All plugs of a vacuum pump's controller go in at one end of its box. The part that closes this end also carries the sockets. The maker needs 1,500 a year and has few milling hours. Positions are (right, up) in mm from the middle of the end, seen from outside.

- Box end: 52 x 131 mm, M2.5 threads at (±22, ±61.5)
- Four M12 sockets, fixed by nuts: (-10.5, 47.5), (12.5, 47.5), (12.5, 20.5), (12.5, -7)
- D-sub socket, mounted from behind: (-12, 9); shell 8 mm wide, 25.2 mm long on its right side and 22.4 mm on its left; M3 posts 33.3 mm apart, one above the other; the plug's shell slides over the socket's
- Power inlet, mounted from behind: (5.5, -38); 19 mm barrel, M2.5 threads on a 19 mm square
- Lamp with M5 thread: (19, 32)
- Screw heads must lie flush
- Use: room air, plugs pushed and pulled by hand

Seventeen openings in a flat plate suit a laser, which cuts them and the outline in one pass and spares the milling machines. Only the countersinks remain to be made. Aluminium 5052-H32 is a common sheet alloy, and the panel is painted after cutting.

The sheet is 2.5 mm thick because of the flush screws. Each M2.5 countersink is 1.45 mm deep and leaves 1.05 mm of straight hole under the head. In 2 mm sheet only 0.55 mm would remain to take the pull of the plugs.

Round holes are slightly larger than what passes through them: 12.4 mm for the M12 sockets, 5.3 mm for the lamp, 3.4 mm for the D-sub posts and 19.6 mm for the power barrel. The D-sub opening follows the socket's shell with about 1.2 mm all round, since the plug's shell has to pass between the two.

The outline matches the box end at 52 x 131 mm, with corners rounded by 1 mm.

The part in build123d (millimetres):

```python
"""Front panel."""

from build123d import *

BOX_W = 52
BOX_H = 131
PANEL_T = 2.5
PANEL_R = 1
CORNER = 4
CORNERS = [(i * (BOX_W / 2 - CORNER), j * (BOX_H / 2 - CORNER)) for i in (-1, 1) for j in (-1, 1)]
SOCKETS = [(-10.5, 47.5), (12.5, 47.5), (12.5, 20.5), (12.5, -7)]
DSUB, DSUB_POSTS, LAMP, POWER, POWER_PITCH = (-12, 9), 33.32, (19, 32), (5.5, -38), 19
POWER_BOLTS = [(POWER[0] + i * POWER_PITCH / 2, POWER[1] + j * POWER_PITCH / 2) for i in (-1, 1) for j in (-1, 1)]
DSUB_BOLTS = [(DSUB[0], DSUB[1] + j * DSUB_POSTS / 2) for j in (-1, 1)]
PANEL_HOLES = [(*at, d) for places, d in [(SOCKETS, 12.4), (DSUB_BOLTS, 3.4), ([LAMP], 5.3), ([POWER], 19.6)] for at in places]


def outline(corners):
    """The face inside these corners."""
    with BuildSketch() as sketch:
        with BuildLine():
            Polyline([c[:2] for c in corners], close=True)
        make_face()
        for x, y, radius in (c for c in corners if len(c) == 3):
            fillet(sketch.vertices().sort_by_distance((x, y, 0))[0], radius)
    return sketch.face()


def dsub_shell(grow=0):
    """IEC 60807-3, shell size A."""
    return [(-4 - grow, -11.2 - grow, 2), (4 + grow, -12.6 - grow, 2), (4 + grow, 12.6 + grow, 2), (-4 - grow, 11.2 + grow, 2)]


def dsub_cutout():
    """Lets the shell of the plug through."""
    return [(DSUB[0] + x, DSUB[1] + y, r) for x, y, r in dsub_shell(1.2)]


screws = CORNERS + POWER_BOLTS
cutouts = [dsub_cutout()]
holes = PANEL_HOLES

with BuildPart() as part:
    with BuildSketch():
        RectangleRounded(BOX_W, BOX_H, PANEL_R)
        for corners in cutouts:
            add(outline(corners), mode=Mode.SUBTRACT)
        for x, y, d in holes:
            with Locations((x, y)):
                Circle(d / 2, mode=Mode.SUBTRACT)
    extrude(amount=PANEL_T)
    with Locations([(x, y, PANEL_T) for x, y in screws]):
        CounterSinkHole(1.35, 2.8, counter_sink_angle=90)

result = part.part
```
